A hospital delivery robot needs removable shelves for meals and medicines. Each carries 150 N, spread out, and staff lift it out for cleaning without tools.

Take the middle of the bay's width, and the middle of the shelf supports' length, as datum. The walls stand at x ±219 mm. On each is a ledge 18 mm wide and 464 mm long, flat on top. The ledges' ends are free. There is room for 484 mm front to back, 242 mm each way from the datum, between the door seal and the back wall. Totes pass below, so nothing may hang more than 20 mm under the ledges' top.

The robot brakes hard at times, and the shelf must not slide out against the doors. Disinfectant is used daily. Two a robot, 600 a year.

Stainless 304, 1.21 mm thick, stands the disinfectant and needs no coating that could chip. The blank is laser-cut and folded twice.

The shelf is 430 mm wide, with 4 mm free at each wall. Pushed fully to one side, it still laps the other ledge by 10 mm.

A lip turns down 16 mm at front and back. It stiffens the edges: a flat sheet across the 402 mm between ledges would sag 9 mm under 150 N. With the lips, the bending stress is 150 × 402 / 8 × 16 / 3,580 = 34 MPa.

The lips also hook over the ledges' free ends, with 2.4 mm of play at each. Lips 3 mm further out would leave 5.4 mm, which is too much: when the robot brakes, the shelf's front would come 244 mm forward of the datum before the rear lip catches, 2 mm past the room there, and its corners could strike the door seal. With 2.4 mm, the shelf slides 5 mm at most and stops 4 mm short of the room's front, yet it lifts straight out with no catch to undo. The sides stay flat, as they lie on the ledges.

CAD program (build123d, mm):

```python
"""Shelf. Its front is toward -y. The middle of the ledges' length lies at y = -42, and their top at z = 0."""

import math
from build123d import *

GAUGE_18 = 1.21
GAUGE_14 = 1.9
PLATE_3_16 = 4.76
BEND_R = {GAUGE_18: 1.6, GAUGE_14: 1.6, PLATE_3_16: 6}
LINER_T = GAUGE_18
SHELF_W = 430
SHELF_Y = (-277, 193)  # the lips' middles: 2.4 of play at each end of the ledges
SHELF_LIP = 16


def contour(rows, shift=0):
    """Lines and arcs through (u, v, radius), moved to their right by shift."""
    points = [Vector(u, v) for u, v, _ in rows]
    ways = [(b - a).normalized() for a, b in zip(points, points[1:])]
    edges, last = [], None
    for point, (*_, radius), a, b in zip(points, rows, [ways[0], *ways], [*ways, ways[-1]]):
        turn = math.atan2(a.cross(b).Z, a.dot(b))
        point += Vector((a + b).Y, -(a + b).X).normalized() * (shift / math.cos(turn / 2))
        reach = (radius + shift * math.copysign(1, turn)) * math.tan(abs(turn) / 2) if radius else 0
        if last is not None:
            edges.append(Edge.make_line(last, point - a * reach))
        last = point + b * reach
        if radius:
            edges.append(Edge.make_tangent_arc(point - a * reach, a, last))
    return edges


def folded(t, *points):
    """The section of a sheet whose middle runs through the points."""
    rows = [(*p, BEND_R[t] + t / 2 if 0 < k < len(points) - 1 else 0) for k, p in enumerate(points)]
    a, b = contour(rows, t / 2), contour(rows, -t / 2)
    return Face(Wire([*a, *b, Edge.make_line(a[0] @ 0, b[0] @ 0), Edge.make_line(a[-1] @ 1, b[-1] @ 1)]))


t, (front, back) = LINER_T, SHELF_Y
with BuildPart() as shelf:
    extrude(Plane.YZ * folded(t, (front, -SHELF_LIP), (front, t / 2), (back, t / 2), (back, -SHELF_LIP)), SHELF_W / 2, both=True)

result = shelf.part
```
